A fork slides on this fixed rail inside the aluminium shift cover of a gearbox.

Positions are along the rail, from the cover's centre.

- Left end: a plain 16 mm bore through the cover wall, −32 to −40 mm, sealed by a 12.5 x 2 mm O-ring.
- Right end: the 16 mm bore stops at 32.5 mm. A 10 mm hole continues to 36 mm, where an M6 flange screw with a short plain neck seats from outside. A copper ring, 10.2 x 13.5 x 1 mm, seals this end.
- The rail goes in from the left and must not turn while the screw is tightened.
- Fork: 16 mm reamed bore, 50 mm long hub, sliding 6 mm each way from the centre. It needs about 0.1 mm of play.
- The fork is pushed with up to 1.6 kN, acting 70 mm from the rail's axis.
- Oil inside, road water outside; 4,000 a year.

The fork tries to tilt the rail with 1.6 × 70 = 112 N m. Over supports 64 mm apart that is 1.75 kN at each, and 13 mm in, where the hub begins, it bends the rail with 23 N m. On 15.9 mm diameter this gives about 58 MPa, which plain C45 carries easily. The piece is turned from bar in two clampings.

The 15.9 mm body gives the fork its 0.1 mm of play. At the left a knurl of 16.05 mm grips the bore, so the rail cannot turn with the screw. Beside it, a groove of 12.8 mm diameter squeezes the O-ring's cord by 0.4 mm.

At the right a 9.95 mm spigot enters the 10 mm hole and carries the copper ring. Around the M6 thread it takes that end's 1.75 kN at about 37 MPa of shear. It stops 0.8 mm short of the screw's seat, so the screw clamps ring and wall.

The part in OpenSCAD (millimetres):

```openscad
// Shift rail along Z, from its left end at Z = 0, which lies at -40 mm from the cover's centre.

$fn = 96;
eps = 0.01;

RAIL_THREAD = [6, 1, 14, 17];
NECK_PLAY = 0.2;  // counterbore for the flange screw's plain neck
NECK_DEPTH = 2.5;
RAIL_BORE = 16;
RAIL_STEP_BORE = 10;
RUN_PLAY = 0.05;
RAIL_D = RAIL_BORE - 0.1;  // the fork slides on it
RAIL_L = 75.2;
RAIL_STEP_L = 3.7;
KNURL_D = 16.05;
KNURL_L = 3.5;
RAIL_GROOVE_D = 12.8;
RAIL_GROOVE_W = 2.65;

RAIL_RIM = [
    [KNURL_D / 2 - 0.5, 0],
    [KNURL_D / 2, 0.5],
    [KNURL_D / 2, KNURL_L],
    [RAIL_D / 2, KNURL_L + 0.5],
    [RAIL_D / 2, RAIL_L - RAIL_STEP_L - 1],
    [RAIL_BORE / 2 - 0.6, RAIL_L - RAIL_STEP_L],
    [(RAIL_STEP_BORE - RUN_PLAY) / 2, RAIL_L - RAIL_STEP_L],
    [(RAIL_STEP_BORE - RUN_PLAY) / 2, RAIL_L - 0.5],
    [RAIL_STEP_BORE / 2 - 0.5, RAIL_L]
];
RAIL_GROOVE_Z = KNURL_L + 1.2;

d = RAIL_THREAD[0];
pitch = RAIL_THREAD[1];
thread = RAIL_THREAD[2];
depth = RAIL_THREAD[3];

// The solid of an outline of [radius, height] points about Z.
module turned(points) {
    rotate_extrude()
        polygon(points);
}

module groove() {
    translate([0, 0, RAIL_GROOVE_Z])
        linear_extrude(RAIL_GROOVE_W)
            difference() {
                circle(r = RAIL_BORE);
                circle(d = RAIL_GROOVE_D);
            }
}

// A flat-bottomed hole down from the rail's top end.
module hole(diameter, depth) {
    translate([0, 0, RAIL_L - depth])
        cylinder(d = diameter, h = depth + eps);
}

module rail() {
    difference() {
        turned(concat([[0, 0]], RAIL_RIM, [[0, RAIL_L]]));
        groove();
        hole(d - pitch, depth);
        hole(d, thread);
        hole(d + NECK_PLAY, NECK_DEPTH);
    }
}

rail();
```
